A carrier that clamps a speaker below it and holds a battery above it. z = 0 is the speaker's back; x and y start at its centre; mm.
- Speaker: 30 x 20, pressed down onto soft foam. A collar round it, 32.8 x 22.8, ends at z = -0.2.
- Posts: x = ±19.5, y = 0, 3.8 across, tops at z = -2. Screws 1.7 x 5, heads 3.2 x 1.4.
- Battery: soft pouch, 37 x 25.5 x 7.2, 11.5 g, on foam 1 thick, with a 0.2 film on top. No screw or edge may press into it.
- A ribbon of ten wires, 12 wide and 0.8 thick, runs in the y direction over the battery's top and must be kept there at the -y edge. It is laid in by hand.
- Side walls of the case: x = ±22.8. Above: free to z = 14.6, where a thin antenna cable runs in the y direction at x = 15.7.
- 30,000 a year, indoors.

Clamping the speaker and carrying the battery with one plate saves a part and two screws. It is ABS, moulded in a straight draw, with a 2 mm plate.

Two ears reach down 2 mm to the posts, outside the collar. That lets the screw heads sink to 1.4 mm below the plate's top, out of the pouch's reach.

Fences 1.2 mm thick and 4.5 mm high locate the battery with 0.3 mm a side. They stop short of the corners.

At the -y edge two hooks rise past the battery. Their arms start 1.4 mm above the film, enough for 0.8 mm wire. At that height the hooks are 12.8 mm apart, while the arm tips leave 8 mm, so the 12 mm ribbon is tucked in from the middle and stays. The fence is open between the hooks, so the mould reaches under the arms without a slide. The mould halves shut there at 3°.

The model, in CadQuery:

```python
"""Cell tray. Its underside, z = 0, presses the speaker onto its gasket; the cell lies between its fences."""

import math

import cadquery as cq

DRAFT, SHOW_DRAFT = 0.5, 1
SHUT_DRAFT = 3  # where the mould's halves shut on each other
LEAD_IN = 0.3
HEAD_BORE_D, HEAD_SEAT_T, SEAT_HOLE_D = 3.6, 1.2, 2.1  # sunk seats in moulded pieces
TALL_RIB = 1.2
TRAY_T, TRAY_R, TRAY_SCREW_PITCH, EAR_D = 2, 1, 39, 5.4
EAR_DROP = 2  # sinks the screws' heads out of the pouch's reach
FENCE_H, LONG_FENCE_L, SHORT_FENCE_L, SHORT_FENCE_PITCH, BAY_PLAY = 4.5, 26, 6, 16, 0.3
CLIP_GAP, CLIP_W, CLIP_ARM, CLIP_ROOM = 14, 2.5, 3, 1.4  # two hooks hold the ribbon on the cell's face
CELL_W = 35
CELL_H = 25.5
CELL_T = 7.2
CELL_HEAD_W = 2
CELL_TAPE_T = 1
SHEET_T = 0.2
BAY_W, BAY_H = CELL_W + CELL_HEAD_W + 2 * BAY_PLAY, CELL_H + 2 * BAY_PLAY
FENCE_Y = -(BAY_H + TALL_RIB) / 2
CLIP_UP = TRAY_T + CELL_TAPE_T + CELL_T + SHEET_T + CLIP_ROOM


def facing_down(z):
    return cq.Plane(origin=(0, 0, z), xDir=(-1, 0, 0), normal=(0, 0, -1))


screws = [(-TRAY_SCREW_PITCH / 2, 0), (TRAY_SCREW_PITCH / 2, 0)]

fences = (
    cq.Workplane()
    .pushPoints([(0, FENCE_Y), (0, -FENCE_Y)])
    .rect(LONG_FENCE_L, TALL_RIB)
    .rarray(BAY_W + TALL_RIB, SHORT_FENCE_PITCH, 2, 2)
    .rect(TALL_RIB, SHORT_FENCE_L)
    .extrude(TRAY_T + FENCE_H, taper=DRAFT)
    .edges(">Z")
    .chamfer(LEAD_IN)
)
plate = (
    cq.Workplane()
    .placeSketch(
        cq.Sketch().rect(BAY_W + TALL_RIB / 4, BAY_H + TALL_RIB / 4).vertices().fillet(TRAY_R)
    )
    .extrude(TRAY_T, taper=DRAFT)
)
bar = cq.Workplane().slot2D(TRAY_SCREW_PITCH + EAR_D, EAR_D).extrude(TRAY_T, taper=DRAFT)

# two hooks on the fence at the -y edge, which is open between them so that the mould reaches under their arms
hooks = (
    cq.Workplane()
    .center(0, FENCE_Y)
    .rect(CLIP_GAP + 2 * CLIP_W, TALL_RIB)
    .extrude(CLIP_UP + TALL_RIB, taper=DRAFT)
)
under_arms = (
    cq.Workplane()
    .center(0, FENCE_Y)
    .rect(CLIP_GAP, 2 * TALL_RIB)
    .extrude(CLIP_UP / math.cos(math.radians(SHUT_DRAFT)), taper=SHUT_DRAFT)  # measured along the slope
)
between_arms = (
    cq.Workplane(facing_down(CLIP_UP + TALL_RIB))
    .center(0, FENCE_Y)
    .rect(CLIP_GAP - 2 * CLIP_ARM, 2 * TALL_RIB)
    .extrude(2 * TALL_RIB, taper=DRAFT)
)

# the ears stand on the posts, one on each side of the speaker's collar
ears = (
    cq.Workplane(facing_down(0))
    .pushPoints(screws)
    .circle(EAR_D / 2)
    .extrude(EAR_DROP, taper=2 * SHOW_DRAFT)
)

tray = (
    fences.union(plate)
    .union(bar)
    .union(hooks)
    .cut(under_arms)
    .cut(between_arms)
    .union(ears)
    .copyWorkplane(cq.Workplane("XY", origin=(0, 0, TRAY_T)))
    .pushPoints(screws)
    .cboreHole(SEAT_HOLE_D, HEAD_BORE_D, TRAY_T + EAR_DROP - HEAD_SEAT_T)
)

result = tray
```
